- Two of these carry a sliding battery drawer of about 37 kg in a vehicle's hull. The drawer moves only when a battery is changed.
- Below: a painted 4 mm aluminium floor, z = 0 on its upper face, with two 5.5 mm holes 300 mm apart along the slide. M5 x 16 screws come up through them.
- Above: the drawer's flat, painted sheet bottom, which must run at z = 14.
- The hull is 421 mm wide inside, along the slide.
- Travel is 300 mm. Fully out, the drawer tips onto the guides' outer ends with about 430 N each.
- Damp and dust; nobody will grease it.
- 80 a year.

A dry, painted drawer needs a guide that slides without grease and doesn't scratch it. Acetal does both, takes up little water and can be tapped. A plain bar is enough, so it is sawn from flat stock and drilled.

The height of 14 mm is set by the drawer. A length of 400 mm fits the 421 mm hull and supports the drawer almost to the wall, which shortens its overhang when open. The width is 20 mm. If the tipping load sat on only the last 20 mm, the pressure would be 430 / (20 × 20) = 1.1 MPa, which is low for acetal.

Two M5 threads, 300 mm apart, go right through. The screws enter from below and reach 12 mm into the bar, so nothing stands above the sliding face.

The part in CadQuery (millimetres):

```python
"""Drawer guide."""

import cadquery as cq

GUIDE = (400, 20, 14)

# threads stand at their major diameter
guide = (
    cq.Workplane("XY")
    .box(*GUIDE, centered=(True, True, False))
    .faces(">Z")
    .workplane()
    .pushPoints([(x, 0) for x in (-150, 150)])
    .hole(5)
)

result = guide
```
